A pair of sunglasses has two separate wire rims, and this part joins them over the nose. It also gives each plastic brow its inner fixing.

Datum: on the middle plane, level with the rims' backs, 15.5 mm above the lens centres.

- Rims: their facing outsides are 16 mm apart. Each upper inner corner is an arc of 12.6 mm inside and 13.5 mm outside radius, centred 21.5 mm to the side and 6.6 mm below the datum. The part bears on the backs of these arcs and must not show inside them.
- Brows: a 1.2 mm screw enters each from behind, 14.1 mm to the side and 6.9 mm above the datum.
- Load: 300 N mm of bending about a vertical axis, from a pull on a temple, without lasting bend.
- The rims are stainless steel and the joint to them is permanent.
- Sweat and salt air.
- 30,000 a year.

Bending sets the section. In nickel silver, which brazes well to stainless steel, a bar 5 mm high and 1.9 mm thick sees 300 / (5 × 1.9² / 6) = 100 MPa. Strip of 1.2 mm would see 250 MPa, more than nickel silver bears once brazing has softened it, at about 170 MPa. Left bare, it would tarnish in sweat and shed nickel onto the skin, so the front is plated and lacquered after brazing.

The ends widen into wings that lie flat on the backs of the rims, which gives the braze its lap. Each wing is cut away to a 12.6 mm radius, flush with the inside of the wire, so nothing shows beside the lens. The wing also runs up past the rim to carry a 1.5 mm hole for the brow screw.

The middle bows 1.4 mm forward through 25 degree bends. Their inside radius of 2 mm is just over the strip's thickness, which suits a progressive die; 30,000 a year pay for one. The two screw holes are drilled after blanking: they are narrower than the strip is thick and leave only 0.76 mm to the wing's edge, which a punch would bulge. The free corners of the outline are rounded to 0.95 mm.

CAD program (CadQuery, mm):

```python
"""Bridge."""

from math import asin, cos, degrees, pi, radians, sin, sqrt
import cadquery as cq

BASE_R = 262
CENTRE = cq.Vector(-BASE_R, 12, 5.5)
LENS_W = 56
LENS_GAP = 17
LENS_CORNERS = [(-29.1, 21), (27.8, 19), (23.6, -16.1), (-20.3, -20.8)]  # outline from the front
LENS_CORNER_R, LENS_SIDE_R = [13, 6, 11, 13], [220, 100, 80, 120]
RIM_W, RIM_H = 2, 0.9
RIM_OUT = 0.5
BRAZE = 0.08  # between the rim and the flat faces that lie on it
BROW_SCREW_CLEAR = 1.5
BRIDGE_T, BRIDGE_H, BRIDGE_Z, BRIDGE_SCREW = 1.9, 5, 15.5, (14.1, 6.9)
BRIDGE_WING = [(6, -BRIDGE_H / 2), (7.2, -3.2), (17, -3.2), (17, 9), (13.7, 8.5), (5.9, BRIDGE_H / 2)]
BRIDGE_FLAT, BRIDGE_RAMP, BRIDGE_BEND, BRIDGE_R = 2, 2, 25, 2


def on_sphere(y, z, depth=0):
    """A place on the lens's sphere, or a depth in front of it, with x along the normal."""
    r = BASE_R + depth
    pitch = asin((z - CENTRE.z) / r)
    yaw = asin((y - CENTRE.y) / r / cos(pitch))
    return (
        cq.Location(CENTRE)
        * cq.Location((0, 0, 0), (0, 0, 1), degrees(yaw))
        * cq.Location((0, 0, 0), (0, 1, 0), -degrees(pitch))
        * cq.Location((r, 0, 0))
    )


LENS, LENS_CENTRE = on_sphere((LENS_GAP + LENS_W) / 2, 0), cq.Vector(-BASE_R, 0, 0)
BRIDGE = cq.Location((0, -CENTRE.y, 0)) * on_sphere(CENTRE.y, BRIDGE_Z, -RIM_W / 2 - BRAZE)


def meet(a, b, from_a, from_b):
    """The point at these distances from a and b, on the right of the way from a to b."""
    way = b - a
    along = (from_a**2 - from_b**2 + way.Length**2) / (2 * way.Length)
    ahead = way.normalized()
    return a + ahead * along + cq.Vector(ahead.y, -ahead.x) * sqrt(from_a**2 - along**2)


def lens_corner():
    """The upper nasal corner of the outline, laid on the sphere from its far pole, which keeps the arc round."""
    below, corner, beyond = (cq.Vector(*LENS_CORNERS[i]) for i in (-1, 0, 1))
    side_r, top_r, r = LENS_SIDE_R[-1], LENS_SIDE_R[0], LENS_CORNER_R[0]
    side = meet(below, corner, side_r, side_r)
    top = meet(corner, beyond, top_r, top_r)
    centre = meet(side, top, side_r - r, top_r - r)
    pole = LENS_CENTRE * 2
    rays = [cq.Vector(0, centre.x + r * cos(t), centre.y + r * sin(t)) - pole for t in (pi / 2, 3 * pi / 4, pi)]
    return cq.Edge.makeThreePointArc(*(pole + ray * (pole.Length / ray.Length) ** 2 for ray in rays))


def plate(points, place, corner, thickness, depth):
    """A plate behind the rim, cut back to the inside of one of its corners."""
    _, y, z = (place.inverse * LENS * cq.Location(corner.arcCenter())).toTuple()[0]
    rim = (
        cq.Workplane("YZ")
        .center(y, z)
        .circle(corner.radius() + RIM_OUT - RIM_H)
        .extrude(2 * depth, both=True)
    )
    return (
        cq.Workplane("YZ")
        .polyline(points)
        .close()
        .extrude(depth, both=True)
        .cut(rim)
        .edges("|X and (not <Y)")
        .fillet(thickness / 2)
    )


inside, outside, angle = BRIDGE_R, BRIDGE_R + BRIDGE_T, radians(BRIDGE_BEND)
bow = BRIDGE_RAMP * sin(angle) + (inside + outside) * (1 - cos(angle))
rise, run = sin(angle), 1 - cos(angle)
ramp = (BRIDGE_RAMP * sin(angle), BRIDGE_RAMP * cos(angle))
foot = BRIDGE_FLAT / 2 + (inside + outside) * rise + ramp[1]

half = plate(
    [(0, -BRIDGE_H / 2), *BRIDGE_WING, (0, BRIDGE_H / 2)], BRIDGE, lens_corner(), BRIDGE_T, 2 * bow
)
screw_hole = (
    cq.Workplane("YZ")
    .center(*BRIDGE_SCREW)
    .circle(BROW_SCREW_CLEAR / 2)
    .extrude(2 * bow, both=True)
)

bridge = (
    cq.Workplane("XY")
    .moveTo(bow, 0)
    .vLine(BRIDGE_FLAT / 2)
    .tangentArcPoint((-outside * run, outside * rise))
    .line(-ramp[0], ramp[1])
    .tangentArcPoint((-inside * run, inside * rise))
    .vLineTo(LENS_W)
    .hLine(-BRIDGE_T)
    .vLineTo(foot)
    .tangentArcPoint((outside * run, -outside * rise))
    .line(ramp[0], -ramp[1])
    .tangentArcPoint((inside * run, -inside * rise))
    .vLineTo(0)
    .close()
    .extrude(2 * BRIDGE_H, both=True)
    .intersect(half)
    .cut(screw_hole)
    .mirror("XZ", union=True)
)

result = bridge
```
